- Swivelling carrier for the front roller of a robot vacuum cleaner.
- Datum: the swivel's upright line, with heights taken from the floor.
- It turns in a round well, 48 mm across at its mouth and 47.4 at its roof, which is at 33 mm. The machine's underside is at 9 mm.
- A 5 mm steel stem hangs from the well's middle and turns with the carrier. Its head, 7.6 mm across and 1.6 mm thick, bears on the carrier from below.
- Roller: barrel-shaped, 24 mm across and 19 mm wide, with a hub 19.4 mm long, on a loose steel pin of 2 × 24 mm. It must trail behind the swivel and come out by hand for cleaning.
- Load: 5 N on the level, about 10 N when the nose drops off a sill.
- Hair and grit get everywhere here.
- One per machine, 100,000 a year.

Hair is the enemy, so I make the carrier a dome that nearly fills the well. It is closed toward the floor and open toward the well's roof. Its largest radius is 22.2 mm, which leaves about 1.5 mm all round at its upper rim; at the well's mouth the gap widens to about 9 mm on the side away from the roller.

Trail makes the roller follow. With 7 mm, the roller reaches 19 mm from the swivel and still fits inside the dome. Its pocket has 0.5 mm of room beside the roller's body, 0.3 mm at each end of its hub and 0.7 mm round the rim.

Acetal suits both jobs: the dome's 9.4 mm boss turns against the well's roof with 0.15 mm of play, and the roller's pin snaps into its seats. The pin enters through a slot. If that were 1.5 mm wide, the seats would have to spring by 0.25 mm a side. They can't: the pocket's side walls and the dome's floor back them, so they have no free lip that could bend. Such a slot would be 0.5 / 2 = 25% narrower than the pin, where acetal that is squeezed again and again stands about 4%, and the owner couldn't pull the roller out by hand. So the slot is 1.94 mm wide at its neck: that is 3% narrower than the pin, and still holds the light roller. The pull by hand must be tried on the first mouldings; if the hold is too weak, the steel that forms the slot can be ground thinner. The stem presses into a 4.92 mm bore.

The dome is moulded as a 1.7 mm shell, with the pocket's walls of similar thickness inside it, so there is hardly a thick lump to sink. Only behind the roller do the two merge, into as much as 2.7 mm near the upper rim; a slight sink there is hidden in the well and does no harm. Lower down behind the roller, though, the pocket cuts into the shell. A trail of 8 mm would leave only 0.4 mm at the dome's lower edge, too thin to mould well or to take a knock from a sill; 7 mm leaves 1.2 mm there.

The part in CadQuery (millimetres):

```python
"""Caster dome, drawn upside down about the swivel's upright line: z grows toward the floor, which lies at 79, and the roller trails toward +y."""

import math
import cadquery as cq

DRAFT = 0.7
FLOOR = 79  # where the floor lies in use
CASTER_WELL_Z = 46
STEM_D = 5
TRAIL, CASTER_D, CASTER_W = 7, 24, 19
CASTER_AXLE_Z = FLOOR - CASTER_D / 2
DOME = ((50, 0, 22.2), (58, 0.3, 21.7), (66, 2, 19.8), (72, 4.2, 17.4))  # z, trail and radius of each section
DOME_POCKET_Z = 52.5
SLOPE = math.tan(math.radians(DRAFT))


def dome(inset):
    """The caster's carrier as a solid."""
    rows = [(z - inset * (z > 70) - inset * (z < 51), y, r - inset) for z, y, r in DOME]
    wires = [cq.Wire.makeCircle(r, cq.Vector(0, y, z), cq.Vector(0, 0, 1)) for z, y, r in rows]
    return cq.Workplane(obj=cq.Solid.makeLoft(wires))


def dome_pocket(inset):
    """The roller's pocket and the pin's slot, narrowing by the draft from z = 80 down."""
    top = 80
    w, r = CASTER_W / 2 + 0.5, CASTER_D / 2 + 0.7
    half = [(4, TRAIL - r), (w, TRAIL - r + 2.7), (w, TRAIL + r - 2.9), (4, TRAIL + r)]
    pocket = (
        cq.Workplane("XY", origin=(0, 0, top))
        .polyline(half + [(-x, y) for x, y in half[::-1]])
        .close()
        .offset2D(inset + (top - CASTER_AXLE_Z) * SLOPE, "intersection")  # true size at the axle
        .extrude(DOME_POCKET_Z - inset - top, taper=DRAFT)
    )
    grow = inset + (top - CASTER_AXLE_Z - 0.2) * SLOPE
    slot_z = CASTER_AXLE_Z - (inset + 0.4 if inset else 0)
    slot = (
        cq.Workplane("XY", origin=(0, TRAIL, top))
        .rect(24.6 + 2 * grow, 1.94 + 2 * grow)
        .extrude(slot_z - top, taper=DRAFT)
    )  # the pin's slot, true at its neck
    return pocket.union(slot)


def make_caster_dome():
    post_z0, post_z1 = CASTER_WELL_Z + 0.15, DOME_POCKET_Z - 1
    post_r = (STEM_D + 4.4) / 2
    post = cq.Workplane(
        obj=cq.Solid.makeCone(
            post_r - (post_z1 - post_z0) * SLOPE, post_r, post_z1 - post_z0, cq.Vector(0, 0, post_z0)
        )
    )
    axle = cq.Workplane("YZ").center(TRAIL, CASTER_AXLE_Z).circle(1.98 / 2).extrude(12.2, both=True)
    bore = cq.Workplane("XY", origin=(0, 0, 40)).circle((STEM_D - 0.08) / 2).extrude(20)
    return (
        dome(0)
        .cut(dome(1.7))
        .union(dome_pocket(1.6).intersect(dome(0.8)))
        .union(post)
        .cut(dome_pocket(0))
        .cut(axle)
        .cut(bore)
    )


result = make_caster_dome()
```
